Each end of a stator tooth needs an insulating former for its coil: 24 a motor, 480,000 a year. Radii are from the motor's axis, heights from the end of the iron.

- Tooth: 12 mm wide from radius 41 to 53.5; shoe 19.2 mm wide at its back; a 2.1 mm hole at radius 56.5. Teeth repeat every 30°; the rotor bore has radius 39, the frame's 60.
- Coil: 115 turns of 0.66 mm wire, 3.9 mm deep at the shoe and 5.4 at the yoke, wound under tension. Slot liners stand 3 mm past the iron on both flanks.
- Rear end only: two pins, 1 mm thick and 10 long, at (55, −6.5) and (39.5, 8.6), reaching height 13. The coil's ends are wrapped round them.
- A wiring ring rests at height 9, with a 1.8 mm peg, 3 long, at radius 56.5.

400 V; flame-retardant.

The wire needs a smooth saddle and two cheeks, and the same shape suits both ends of the tooth, so one mould makes all 24. Glass-filled PBT, grade V0, stays stiff under the winding's pull.

The saddle is 3.5 mm high, which lifts the end turns over the liners' 3 mm. Its long edges are rounded by 1 mm for the wire. The cheeks are 9 mm high and hold 3.5 + 5.4 = 8.9 mm. The outer cheek stops 0.5 mm short of the slot's middle, so neighbouring caps stay about 1 mm apart.

A 2 mm peg below finds the hole in the iron, and a 2 mm socket above takes the wiring ring's peg. The pins press into 0.96 mm holes in bosses 6.5 mm high. Above each boss the cheek is notched, to give the wire room to wrap. Two pockets under the saddle leave walls of about 1.3 mm, so it doesn't sink.

The model, in FreeCAD:

```python
"""End cap."""

import math
import FreeCAD as App
import Part
from FreeCAD import Vector

CORE_TAPER = 1  # degrees
TEETH = 12
TOOTH_W, SLOT_IN, SLOT_OUT = 12, 41, 53.5
SHOE_BACK_W = 19.2
PEG_AT = 56.5
PEG_D = 2
PEG_LENGTH = 3
CAP_BASE, CAP_HEIGHT, CAP_WALL, CAP_OUT, CAP_PLAY = 3.5, 9, 1.3, 59, 0.15
PHASE_GAP = 0.5  # from a cap's outer cheek to the middle of the slot
COIL_START, COIL_FINISH = (55, -6.5), (39.5, 8.6)  # the terminal pins in the rear cap
PIN_D = 1
PIN_GRIP = 0.04
PIN_DEPTH = 3.5
PIN_BOSS, PIN_BOSS_H, WIRE_NOTCH = 2.5, 6.5, 4  # the wire is wrapped round the pin in a notch of the cheek
UP = Vector(0, 0, 1)


def tan(degrees):
    return math.tan(math.radians(degrees))


def direction(x, y):
    return math.degrees(math.atan2(y, x))


def polar(x, y, r, angle, z):
    a = math.radians(angle)
    return Vector(x + r * math.cos(a), y + r * math.sin(a), z)


def tapered(corners, height, taper):
    """A prism from z = 0, drawn in by its taper.

    The corners run counterclockwise, each with its centre x, y, its radius and the
    direction of the outward normal after it. Concave corners are sharp: radius 0.
    """
    inset = height * tan(taper)
    sides, bottom, top = [], [], []
    start = corners[-1][3] - 360
    for i, (x, y, r, end) in enumerate(corners):
        first, middle = min(start, end), (start + end) / 2
        line = Part.makeLine(polar(x, y, r, first, 0), polar(x, y, r - inset, first, height))
        sides.append(line.revolve(Vector(x, y, 0), UP, abs(end - start)))
        if r > 0:
            bottom.append(Part.Arc(*[polar(x, y, r, a, 0) for a in (start, middle, end)]).toShape())
        top.append(Part.Arc(*[polar(x, y, r - inset, a, height) for a in (start, middle, end)]).toShape())

        # flat side to the next corner
        next_x, next_y, next_r, _ = corners[(i + 1) % len(corners)]
        a, b = polar(x, y, r, end, 0), polar(next_x, next_y, next_r, end, 0)
        if (b - a).Length > 1e-6:
            c = polar(next_x, next_y, next_r - inset, end, height)
            d = polar(x, y, r - inset, end, height)
            sides.append(Part.Face(Part.makePolygon([a, b, c, d, a])))
            bottom.append(Part.makeLine(a, b))
            top.append(Part.makeLine(d, c))
        start = end
    shell = Part.makeCompound(sides + [Part.Face(Part.Wire(bottom)), Part.Face(Part.Wire(top))])
    shell.sewShape()
    return Part.makeSolid(shell)


TOOTH_STEP = 360 / TEETH


def saddle_cores():
    """What the mould leaves free under an end cap's saddle."""
    depth = CAP_BASE - CAP_WALL
    length = (SLOT_OUT - SLOT_IN - CAP_WALL) / 2
    width = TOOTH_W - 2 * (CAP_PLAY + CAP_WALL)
    step = (SLOT_OUT - SLOT_IN + CAP_WALL) / 2
    dx, dy = length / 2 - 1, width / 2 - 1
    cores = []
    for x in ((SLOT_IN + SLOT_OUT - step) / 2, (SLOT_IN + SLOT_OUT + step) / 2):
        core = tapered(
            [(x - dx, -dy, 1, 270), (x + dx, -dy, 1, 360), (x + dx, dy, 1, 450), (x - dx, dy, 1, 540)],
            depth,
            CORE_TAPER,
        )
        cores.append(core.makeFillet(0.4, [e for e in core.Edges if e.CenterOfMass.z > depth - 0.01]))
    return cores


inner, outer, saddle = SLOT_IN - CAP_PLAY, SLOT_OUT + CAP_PLAY, TOOTH_W - 2 * CAP_PLAY
base = Part.makeBox(outer - inner + 1, saddle, CAP_BASE, Vector(inner - 0.5, -saddle / 2, 0))
base = base.makeFillet(
    1,
    [
        e
        for e in base.Edges
        if e.CenterOfMass.z > CAP_BASE - 0.01 and abs(abs(e.CenterOfMass.y) - saddle / 2) < 0.01
    ],
)

# foot on the yoke
foot = Part.makeBox(CAP_OUT - outer - 0.5, saddle, CAP_WALL, Vector(outer + 0.5, -saddle / 2, 0))

# cheeks, the socket for the connection ring's peg, and the bosses of the terminal pins
corner_r, boss_r = 0.4, PIN_BOSS / 2

# inner cheek: the boss meets its back and its rounded corner
left, right = inner - CAP_WALL + corner_r, inner - corner_r
end_y = (SHOE_BACK_W + 1) / 2 - corner_r
px, py = COIL_FINISH
distance = math.hypot(left - px, end_y - py)
boss_from = direction(left - px, end_y - py) + math.degrees(
    math.acos((boss_r**2 + distance**2 - corner_r**2) / (2 * boss_r * distance))
)
meet = polar(px, py, boss_r, boss_from, 0)
corner_to = direction(meet.x - left, meet.y - end_y)
back = inner - CAP_WALL
dy = math.sqrt(boss_r**2 - (back - px) ** 2)
boss_to = direction(back - px, -dy) + 360
inner_cheek = tapered(
    [
        (left, -end_y, corner_r, 270),
        (right, -end_y, corner_r, 360),
        (right, end_y, corner_r, 450),
        (left, end_y, corner_r, corner_to + 360),
        (meet.x, meet.y, 0, boss_from + 360),
        (px, py, boss_r, boss_to + 360),
        (back, py - dy, 0, 540),
    ],
    CAP_HEIGHT,
    0.6,
)

# outer cheek with a boss and the socket
left, right = outer + corner_r, outer + CAP_WALL - corner_r
end_y = outer * tan(TOOTH_STEP / 2) - PHASE_GAP - corner_r
px, py = COIL_START
back = outer + CAP_WALL
dy = math.sqrt(boss_r**2 - (back - px) ** 2)
boss_angle = direction(back - px, dy)
socket_r, neck = PEG_D / 2 + 1.1, (PEG_D + 1.4) / 2
dx = math.sqrt(socket_r**2 - neck**2)
socket_angle = direction(-dx, neck)
outer_cheek = tapered(
    [
        (left, -end_y, corner_r, 270),
        (right, -end_y, corner_r, 360),
        (back, py - dy, 0, 360 - boss_angle),
        (px, py, boss_r, 360 + boss_angle),
        (back, py + dy, 0, 360),
        (back, -neck, 0, 270),
        (PEG_AT - dx, -neck, 0, 360 - socket_angle),
        (PEG_AT, 0, socket_r, 360 + socket_angle),
        (PEG_AT - dx, neck, 0, 450),
        (back, neck, 0, 360),
        (right, end_y, corner_r, 450),
        (left, end_y, corner_r, 540),
    ],
    CAP_HEIGHT,
    0.6,
)

peg = Part.makeCylinder(PEG_D / 2, PEG_LENGTH, Vector(PEG_AT, 0, -PEG_LENGTH))
peg = peg.makeChamfer(0.3, [e for e in peg.Edges if e.CenterOfMass.z < -PEG_LENGTH + 0.01])

cap = base.multiFuse([foot, inner_cheek, outer_cheek, peg]).removeSplitter()

for core in saddle_cores():
    cap = cap.cut(core)
for x, y in (COIL_START, COIL_FINISH):
    cap = cap.cut(
        Part.makeBox(
            WIRE_NOTCH, WIRE_NOTCH, CAP_HEIGHT, Vector(x - WIRE_NOTCH / 2, y - WIRE_NOTCH / 2, PIN_BOSS_H)
        )
    )
    cap = cap.cut(Part.makeCylinder((PIN_D - PIN_GRIP) / 2, PIN_DEPTH, Vector(x, y, PIN_BOSS_H - PIN_DEPTH)))
cap = cap.cut(Part.makeCylinder(PEG_D / 2, 2 * PEG_LENGTH, Vector(PEG_AT, 0, CAP_HEIGHT - 2 * PEG_LENGTH)))

result = cap.removeSplitter()
Part.show(result)
```
